The roller presses on the slack run of a motorcycle chain and turns with it. Datum: its back face, on the axle.

- Chains 420 and 520, 6.35 mm between the inner plates, centred 17.5 mm from the datum, at up to 10 m/s.
- Chain force 10 to 25 N, slaps of 60 N, side thrust 20 N. A chain that jumps must not come off.
- Two 608-2RS bearings, 22 mm across and 7 mm wide, at 0 to 7 mm and 20 to 27 mm. The roller must hold their outer rings without extra pieces. A 12 mm spacer lies between them.
- A fixed 24 mm washer at 29 to 31 mm must not be touched.
- A fixed arm lies 2 mm behind the datum.
- Chain oil, rain and grit; it should run quietly.
- 20,000 a year.

Quiet running in chain oil points to rubber: NBR of 90 Shore A, pressed and cured in a heated mould.

The chain's rollers ride on a central band, 46 mm across and 5.5 mm wide, with 0.85 mm of total side room between the plates. The plates pass on both sides, over a 40 mm tread. Flanges of 57 mm stand 5.5 mm above the band and catch a chain that jumps. Two slides form the tread, so the flanges and the band's sides lean by 3 degrees.

The bearings sit in housings moulded to 21.5 mm, so the rubber stretches 0.5 mm over each outer ring. The 19 mm bore between them leaves a 1.25 mm shoulder behind each ring and clears the spacer. Rounded mouths of 0.6 mm help the bearings in.

At the front, a recess 26 mm across and 8 mm deep leaves 1 mm round the fixed washer. Cavity and core form the two faces, with a housing each.

CAD program (CadQuery, mm):

```python
"""Roller."""

from math import radians, tan
import cadquery as cq

BEARING_D = 22
BEARING_W = 7
ROLLER_D = 57
ROLLER_W = 35
FLANGE_T = 3  # at the rim
FLANGE_R = 2
FLANGE_DRAFT = 3
TREAD_D = 40
BAND_D = 46
BAND_W = 5.5  # runs inside an ISO 10190 chain 420 or 520 (6.35 between the plates)
RECESS_D = 26
RECESS_DEPTH = 8
BLEND_R = 0.6
HOUSING_D = BEARING_D - 0.5  # the rubber stretches over the outer ring of a 608
ROLLER_BORE = 19  # leaves a shoulder for each outer ring
HUB_L = ROLLER_W - RECESS_DEPTH
BEARING_SPAN = HUB_L - BEARING_W  # from the back bearing to the front one


def circles(part, d):
    """The round edges of one diameter, from the lowest up."""
    return (
        part.edges("%CIRCLE")
        .filter(lambda e: abs(2 * e.radius() - d) < 0.001)
        .sort(lambda e: e.Center().z)
        .vals()
    )


def roller_body():
    """The spool with its band, before recess and bores."""
    rim, tread, band, middle = ROLLER_D / 2, TREAD_D / 2, BAND_D / 2, ROLLER_W / 2
    lean = tan(radians(FLANGE_DRAFT))
    half = [
        (0, 0),
        (rim, 0),
        (rim, FLANGE_T),
        (tread, FLANGE_T + (rim - tread) * lean),
        (tread, middle - BAND_W / 2),
        (band, middle - BAND_W / 2 + (band - tread) * lean),
    ]
    other_half = [(r, ROLLER_W - z) for r, z in reversed(half)]
    body = (
        cq.Workplane("XZ")
        .polyline(half + other_half)
        .close()
        .revolve(360, (0, 0, 0), (0, 1, 0))
    )
    rim_edges = circles(body, ROLLER_D)[1:3]
    back_root, *_, front_root = circles(body, TREAD_D)
    return body.newObject([*rim_edges, back_root, front_root]).fillet(FLANGE_R)


roller = (
    roller_body()
    .copyWorkplane(cq.Workplane("XY", origin=(0, 0, ROLLER_W)))
    .cboreHole(ROLLER_BORE, RECESS_D, RECESS_DEPTH)
)
for z in (0, BEARING_SPAN):
    roller = roller.cut(
        cq.Workplane("XY", origin=(0, 0, z)).circle(HOUSING_D / 2).extrude(BEARING_W)
    )
back_mouth, *_, front_mouth = circles(roller, HOUSING_D)
roller = roller.newObject([*circles(roller, RECESS_D), back_mouth, front_mouth]).fillet(BLEND_R)

result = roller
```
